- Leads a fume line down through a machine's deck, and joins the hose above to the hose below.
- Datum: top face of the aluminium foot that it screws into; heights along its axis.
- Foot: M36 x 1.5 thread, right through, 14.5 mm deep. The deck under it ends at -29 mm, with a wide opening round the axis.
- Upper hose: ends in a rubber cuff that plugs 22 mm deep into a 28 mm bore.
- Lower hose: 31.6 mm bore, pushed 26 mm over a spigot and held by a worm clamp. It must end below the deck, where a hand can reach the clamp.
- It is fitted from above.
- Air: 52 m³/h with silicon dust, about 40 mbar under the room. Clear bore at least 23 mm.
- A clip elsewhere takes the upper hose's pull. The lower hose has none: 495 mm long and 0.2 kg, it runs straight down to a fixed spigot.
- Yearly need: 120.

Everything here is round and lightly loaded, so the piece is turned in one from acetal rod. It needs no coating, and its thread won't seize in aluminium.

A 40 mm flange, 6 mm thick, seats on the foot. Under it are 12 mm of M36 x 1.5, with a relief of two pitches so that the flange pulls down flat.

The lower end is a 32 mm spigot down to -60 mm. It passes the thread from above, and its hose ends at -34 mm, 5 mm below the deck. Its tip is tapered to 30 mm to start the hose.

The upper end stands 36 mm high with a 28 mm bore, 24 mm deep, so the cuff has 2 mm to spare. The wall there is 2 mm.

The rest of the bore is 25 mm, where the air runs at 0.0144 m³/s / 491 mm² = 29 m/s. That leaves 3.5 mm of wall for the lower clamp to squeeze.

The model, in FreeCAD:

```python
"""Hose bulkhead. Takes the fume hose's cuff above the column's foot, and the down hose below the base plate."""

import FreeCAD as App
import Part
from FreeCAD import Vector

LEAD_IN = 0.5  # chamfer at the mouth of a seat
COLUMN_FOOT_T = 12
PIPE_D = 32
PIPE_WALL = 2
HOSE_D = 32
BULKHEAD_THREAD, BULKHEAD_PITCH, BULKHEAD_D, BULKHEAD_BORE, BULKHEAD_ENDS = 36, 1.5, 40, 25, (-60, 36)
PIPE_BORE, CUFF_L = PIPE_D - 2 * PIPE_WALL, 22  # the fume hose plugs in by a cuff at each end


def turned(profile):
    """A profile of (diameter, z), revolved about z."""
    points = [Vector(d / 2, 0, z) for d, z in profile]
    section = Part.Face(Part.makePolygon(points + points[:1]))
    return section.revolve(Vector(0, 0, 0), Vector(0, 0, 1), 360)


def thread_side(d, pitch, start, end, relief=2):
    """A turned male thread about z, from its free end up to its relief at a shoulder."""
    last = end - relief * pitch  # where the full thread ends
    root = d - 1.5 * pitch  # the diameter of the relief, and of the chamfer's start
    return [(root, start), (d, start + (d - root) / 2), (d, last), (root, last), (root, end)]


def sleeve_side(d, z0, z1, edge):
    """A plain outside with both edges chamfered."""
    return [(d - 2 * edge, z0), (d, z0 + edge), (d, z1 - edge), (d - 2 * edge, z1)]


BULKHEAD_NECK = thread_side(BULKHEAD_THREAD, BULKHEAD_PITCH, -COLUMN_FOOT_T, 0)
BULKHEAD_OUTSIDE = [
    (HOSE_D - 2, BULKHEAD_ENDS[0]),
    (HOSE_D, BULKHEAD_ENDS[0] + 3),
    (HOSE_D, -COLUMN_FOOT_T),
    *BULKHEAD_NECK,
    *sleeve_side(BULKHEAD_D, 0, 6, 0.5),
    (HOSE_D, 6),
    (HOSE_D, BULKHEAD_ENDS[1]),
]
CUFF_FLOOR = BULKHEAD_ENDS[1] - CUFF_L - 2
BULKHEAD_INSIDE = [
    (BULKHEAD_BORE, BULKHEAD_ENDS[0]),
    (BULKHEAD_BORE, CUFF_FLOOR),
    (PIPE_BORE, CUFF_FLOOR),
    (PIPE_BORE, BULKHEAD_ENDS[1] - LEAD_IN),
    (PIPE_BORE + 2 * LEAD_IN, BULKHEAD_ENDS[1]),
]

bulkhead = turned(BULKHEAD_OUTSIDE + BULKHEAD_INSIDE[::-1])

result = bulkhead
Part.show(result)
```
